Each inflatable float carries a thruster beneath its stern. Design the base between the float's cloth and the thruster's bracket.

Datum: the centre of the bracket's upper face, z up, y along the boat.

- Bracket: a 5 mm aluminium plate with round ends, 48 wide and 160 long. Two M5 screws at y = ±66 reach 7 mm above the datum. Dealers undo them to change a thruster. Four M3 button heads, which hold the thruster's duct, stand on the plate's upper face at x = ±9.5, y = 1.5 and 20.5 (y points aft). They are 5.7 across and 1.65 high.
- Float: its underside is flat PVC-coated cloth at z = 11. The flat is 118 wide and runs at least 125 mm each way from the centre. Your piece is bonded there for good.

The thruster pushes with 45 N, 57 mm below the datum. Ashore, the loaded boat may stand on it with about 140 N. The piece stays under water in use, fresh or brackish, and should be light and easy for the water to pass. Quantity: 200 a year.

A bond to cloth fails by peeling at its edge, so I spread the load. The foot against the float is 70 x 182 with round ends, about 11,700 mm². The thrust's moment at the cloth is only 45 N x 68 mm = 3.1 N m over that length.

From there the sides slope in to 50 x 162 at the bracket, which leaves a 1 mm ledge round the plate and gives the flow a slope for 9 of the 11 mm. The last 2 mm at the cloth stand upright, so the rim has no feather edge.

PA12 stands water, and powder printing makes the sloped body and its pocket in one piece without tooling. The pocket, 32 x 100 and 8 deep, clears the heads of the duct's screws by 6.35 mm, saves material and leaves a 3 mm floor for the glue.

Screws that are undone in service need metal threads. Two 6 mm holes, 9.5 deep, take M5 inserts set in hot, with 1.5 mm left closed above them.

The part in OpenSCAD (millimetres):

```openscad
// Thruster socket. Bonded under the float, as a fin socket is; the face for the bracket at z = 0.

$fn = 96;

eps = 0.01;
SIDES = [-1, 1];  // fore, aft
INSERT_HOLE = 6;  // M5
BRACKET = [48, 160];
BRACKET_HOLE = 66;
SOCKET = [68, 180, 11];
SOCKET_POCKET = [32, 100];

module body() {
    r_bracket = BRACKET.x / 2 + 1;
    r_socket = SOCKET.x / 2 + 1;
    hull()
        for (e = SIDES)
            translate([0, e * (SOCKET.y - SOCKET.x) / 2, 0]) {
                cylinder(h = SOCKET.z - 2, r1 = r_bracket, r2 = r_socket);
                translate([0, 0, SOCKET.z - 2])
                    cylinder(h = 2, r = r_socket);
            }
}

difference() {
    body();

    translate([0, 0, -eps])
        linear_extrude(SOCKET.z - 3 + eps)
            offset(r = 5) offset(delta = -5)
                square(SOCKET_POCKET, center = true);

    for (e = SIDES)
        translate([0, e * BRACKET_HOLE, -eps])
            cylinder(h = SOCKET.z - 1.5 + eps, d = INSERT_HOLE);
}
```
